Under a rail car's deck, a plate carrying the hanging drive sticks out from a cross beam, and two upright ribs must stop it from drooping or twisting. Take the beam's upright face and the plate's upper surface as datum. The carrying plate runs from 22 to 432 mm out, and the deck's underside is 281 mm up. The beam's bottom flange fills the first 22 mm, level with the plate. A service hatch's frame starts 157 mm out under the deck, and hands reach down through it to an oil filler. The two ribs together take 4.5 kN m at the beam, in either direction. Across a year that makes 120 ribs.

The rib is a cantilever that can use the full height to the deck at its root but must get out of the way under the hatch. That gives a near-triangle. It is 281 mm high at the beam, runs 135 mm along the deck, then slopes down to 25 mm at the far end of the carrying plate. The top stops 22 mm short of the hatch frame, and the slope leaves room for an arm.

I cut it by laser from 15 mm S235. The two corners at the beam are cut off by 10 mm, so that the welds there do not run into each other. The remaining 261 mm of two ribs takes 4.5 kN m at about 13 MPa. Stiffness and a good weld length along beam, deck and carrying plate matter more here than strength.

The part in build123d (millimetres):

```python
"""Drive bed web. Ties the bed (the carrying plate), whose upper surface is y = 0, to the saddle beam's web, whose face is x = 0, and to the deck. It runs out toward -x."""

import math
from build123d import *

AXLE_X = 1625
PLATE = 15
DECK_T = 14
DECK_TOP = 700
UNDER = DECK_TOP - DECK_T
COPE = 20  # half of this is cut off each corner at the beam, to clear the welds
CROSS_X = (350, 1050, 1350)  # cross webs and diaphragms
SADDLE_BEAM_Z = 405
BED_FROM = -165
BED_WEB_HEAD = 135
BED_WEB_TOE = 25


def corners(sketch, *points):
    """The sketch's vertices that lie at these points."""
    return [v for v in sketch.vertices() if any(math.dist((v.X, v.Y), p) < 0.01 for p in points)]


toe, top = CROSS_X[2] + PLATE / 2 - AXLE_X + BED_FROM, UNDER - SADDLE_BEAM_Z
with BuildPart() as web:
    with BuildSketch() as face:
        Polygon((0, 0), (0, top), (-BED_WEB_HEAD, top), (toe, BED_WEB_TOE), (toe, 0), align=None)
        chamfer(corners(face, (0, 0), (0, top)), COPE / 2)
    extrude(amount=PLATE)

result = web.part
```
